Wiring inside a robot's base and turret has to be tied down near the joint, so that the joint's motion does not pull at the plugs. One bracket design serves two places, which makes 6,000 a year.

Datum: the fixing screw on its mounting face, z away from the face. In both places there is a single M5 thread. The harness crosses along y at z 60. In the base its middle passes at x 1.5 and is tied at y −9.5; in the turret it passes at x 21.5 and is tied at y 9.5. The bundle is about 15 mm thick in the first place and 19 mm in the second. Allow for a pull of 50 N in any direction. The rooms are dry and closed. Edges must not cut into ties or insulation.

An angle of 3 mm sheet does this: S235, laser-cut, bent once and zinc plated. The leg stands with its faces at x 9 and x 12, between the two harness positions, so the bundle lies against one face in the base and the other in the turret.

The leg is 12 mm wide and 65 mm high. Its top 10 mm widen to 26 mm, which makes an ear of 7 mm on each side. A tie goes round an ear and cannot slide down the leg. On a plain ear, though, only friction would keep it from sliding off the ear's end when the harness is pulled along y. So each ear has a notch for the tie in its top and its underside, 4 mm wide and 1.5 mm deep, with its middle at y 9.5 or −9.5.

A pull of 50 N at z 60 bends the leg most just above the bend, with 50 × 54 = 2,700 N mm. On 12 × 3 mm that is 2,700 / 18 = 150 MPa. The foot, between the bend and the screw's head, takes a little more from the same pull: 50 × 58.5 = 2,925 N mm, or 163 MPa. Both are below the steel's 235. The inside bend radius is 3 mm, equal to the sheet. The corners are rounded by 2 mm to spare the wires. That rounds the outline only: along the sheet's two faces the laser leaves square edges, and ties and wires bend over them. All edges of the head, with those of its notches, are therefore rounded by 0.5 mm after cutting and before plating. The program notes this rounding and draws the edges square. The 19 mm foot has one 5.5 mm hole.

CAD program (CadQuery, mm):

```python
"""Cable bracket."""

import cadquery as cq

BRACKET_SHEET = 3
CLEAR = {3: 3.4, 4: 4.5, 5: 5.5, 6: 6.6}
BRACKET_WIDTH, BRACKET_FOOT, BRACKET_HOLE, BRACKET_HEAD, BRACKET_CORNER = 12, 19, 12, 10, 2
CABLE_BRACKET = (65, 26)
TIE_AT, TIE_NOTCH = 9.5, (4, 1.5)  # the ties' distance from the leg's middle; width and depth of their notches


def cable_bracket(height, head, head_high=BRACKET_HEAD):
    """An angle with one screw hole; the harness is tied to the head of its leg."""
    t, back = BRACKET_SHEET, BRACKET_HOLE
    angle = (
        cq.Workplane("XZ")
        .polyline([(back - BRACKET_FOOT, 0), (back, 0), (back, height), (back - t, height), (back - t, t), (back - BRACKET_FOOT, t)])
        .close()
        .extrude(BRACKET_WIDTH / 2, both=True)
        .edges(cq.selectors.NearestToPointSelector((back, 0, 0))).fillet(2 * t)
        .edges(cq.selectors.NearestToPointSelector((back - t, 0, t))).fillet(t)
    )
    ears = cq.Workplane("XY", origin=(back - t / 2, 0, height - head_high / 2)).box(t, head, head_high)
    screw_hole = cq.Workplane("XY").circle(CLEAR[5] / 2).extrude(t)
    return (
        angle.union(ears)
        .edges().filter(lambda edge: abs(edge.Length() - t) < 1e-6).fillet(BRACKET_CORNER)
        .cut(screw_hole)
    )


def make_cable_bracket():
    """Notches in the top and the underside of each ear keep the tie from sliding off its end."""
    # All edges of the head and its notches are rounded by 0.5 after cutting and before plating, and drawn square
    height = CABLE_BRACKET[0]
    notches = (
        cq.Workplane("YZ", origin=(BRACKET_HOLE - BRACKET_SHEET - 1, 0, 0))
        .pushPoints([(y, z) for y in (-TIE_AT, TIE_AT) for z in (height - BRACKET_HEAD, height)])
        .rect(TIE_NOTCH[0], 2 * TIE_NOTCH[1])
        .extrude(BRACKET_SHEET + 2)
        .edges("|X").fillet(0.2)
    )
    return cable_bracket(*CABLE_BRACKET).cut(notches)


result = make_cable_bracket()
```
